- Bearing between the thigh of a walking robot and a gear hub that turns in it; it also limits the gear's outward movement.
- Thigh arm: 6 mm thick, bored 25 mm. Its inner face is 40.5 mm from the leg's middle.
- Gear hub: hardened steel journal, 21.96 mm across, which swells by about 0.01 mm when a needle bearing is pressed into it.
- The hub's shoulder, 25 mm across, stands 38.3 mm from the middle and wants 0.2 mm of float.
- Up to 3 kN radially, at about 17°/s, back and forth.
- Greased on assembly, then exposed to dust.
- Build-up of tolerances must be taken out here. Twelve a year.

One bronze piece can do both jobs: a bush for the radial load and a flange for the end float. It is turned from phosphor bronze bar, which runs well on a hardened journal at this crawl.

The body is 25.04 mm across and 6 mm long, a press fit that fills the arm. The bore also runs through the flange, so about 7 mm bears: 3000 / (22 x 7) = 19.5 MPa.

Pressing closes the bore, by an estimated 0.025 mm. I therefore bore it to 22.05 mm, which leaves 22.025 - 21.97 = 0.055 mm of play on the swollen hub.

The flange is 30 mm across, wider than the shoulder. With every part to size, a thickness of 2 mm would put its face at 38.5 mm and give the 0.2 mm float. But facing can only add float, so a 2 mm flange would have no metal to spare when the real parts leave too much. I therefore make it 2.3 mm thick, which puts its face at 38.2 mm, 0.1 mm past the shoulder. The fitter faces every flange until the float is 0.2 mm. That takes off 0.3 mm when the parts are to size, and less when they leave too much, so up to 0.3 mm of excess is taken out. The bore's chamfer at this face is 0.6 mm, of which 0.3 mm is left after a cut of 0.3 mm.

CAD program (CadQuery, mm):

```python
"""Thrust washer."""

import cadquery as cq

LEAD_IN = 0.5
TIGHT = 0.02
YOKE_W = 110
CHEEK_T = 8
SIDE_JOURNAL = 22
BUSH_D = 25
WASHER_D = 30
WASHER_T = 2  # once faced, with every part to size
WASHER_STOCK = 0.3  # more on the flange's face, which the fitter takes off to set the float
BUSH_CLOSURE = 0.05  # a bush is bored so much over size: pressing closes it by 0.025, and the needle cup swells the hub by 0.01
ARM_T = 6
SIDE_PLAY = 0.5
ARM_X = YOKE_W / 2 - CHEEK_T - SIDE_PLAY

ARM_IN = ARM_X - ARM_T
WASHER_X = ARM_IN - WASHER_T  # it is the flange of a bush, which is pressed into the thigh's arm
BUSH_BORE = SIDE_JOURNAL + BUSH_CLOSURE

result = (
    cq.Workplane("XY", origin=(0, 0, WASHER_X - WASHER_STOCK))
    .circle(WASHER_D / 2)
    .extrude(WASHER_T + WASHER_STOCK)
    .faces(">Z")
    .workplane()
    .circle(BUSH_D / 2 + TIGHT)
    .extrude(ARM_T)
    .faces(">Z")
    .edges()
    .chamfer(LEAD_IN)
    .faces(">Z")
    .workplane()
    .hole(BUSH_BORE)
    .faces("<Z")
    .edges(cq.selectors.RadiusNthSelector(0))
    .chamfer(0.3 + WASHER_STOCK)
)
```
